A wide toothed belt runs round a fixed pulley on an upright axis and may creep down off its teeth. Provide the edge that stops it.

Heights count downward from the lower face of the teeth.
1. The pulley has 78 AT3 teeth, 74.1 mm over the tips, cut by a hob that must run out at this face. Below the teeth its hub is 44 mm across.
2. The belt's back runs on a diameter of 75.7 mm.
3. Screw heads on the arm below swing past 5.5 mm down. Beside the pulley, two ledges of the arm swing past 40 mm from its axis.
4. The pulley is aluminium, and its lower face may be drilled and tapped.
5. The belt only leans on the edge; there is no other load.
6. The edge must not shed particles as the belt rubs on it.
7. 150 a year are wanted.

The hob has to run out where the flange would be, so the flange cannot be part of the pulley. It becomes a flat ring, screwed on after the teeth are cut.

I take 1.52 mm stainless 304, laser-cut and tumbled. There is no coating for the belt to wear off. The ring is 78 mm outside, which puts its edge 1.16 mm beyond the belt's back all round and leaves 1 mm to the arm's ledges. The 44.3 mm hole slips over the hub and centres it closely enough for an edge that only guides.

Three 3.4 mm holes on a 60 mm circle lie in the solid part of the pulley, between hub and tooth roots. With button heads of 1.65 mm the whole takes 3.2 mm of height, and the screws passing below clear it by 2.3 mm.

CAD program (CadQuery, mm):

```python
"""Shoulder flange. Keeps the belt up. It is a piece of its own, so that the hob can run out. z = 0 is its lower face, 1.52 below the teeth, and z points up."""

import math
import cadquery as cq

CLEAR = {3: 3.4, 4: 4.5, 5: 5.5, 6: 6.6}  # ISO 273, medium
COVER_T = 1.52
SHOULDER_BEARING = (40, 52, 7)
BELT_PITCH = 3
BELT_LAND = 0.2
SHOULDER_TEETH = 78
SHOULDER_FLANGE_PCD = 60


def pitch_radius(teeth):
    return teeth * BELT_PITCH / (2 * math.pi)


def tip_diameter(teeth):
    return 2 * (pitch_radius(teeth) - BELT_LAND)


flange = (
    cq.Workplane("XY")
    .circle((round(tip_diameter(SHOULDER_TEETH)) + 4) / 2)
    .circle((SHOULDER_BEARING[0] + 4.3) / 2)
    .extrude(COVER_T)
)
flange = (
    flange.cut(
        cq.Workplane("XY")
        .polarArray(SHOULDER_FLANGE_PCD / 2, 30, 360, 3)
        .circle(CLEAR[3] / 2)
        .extrude(COVER_T)
    )
)

result = flange
```
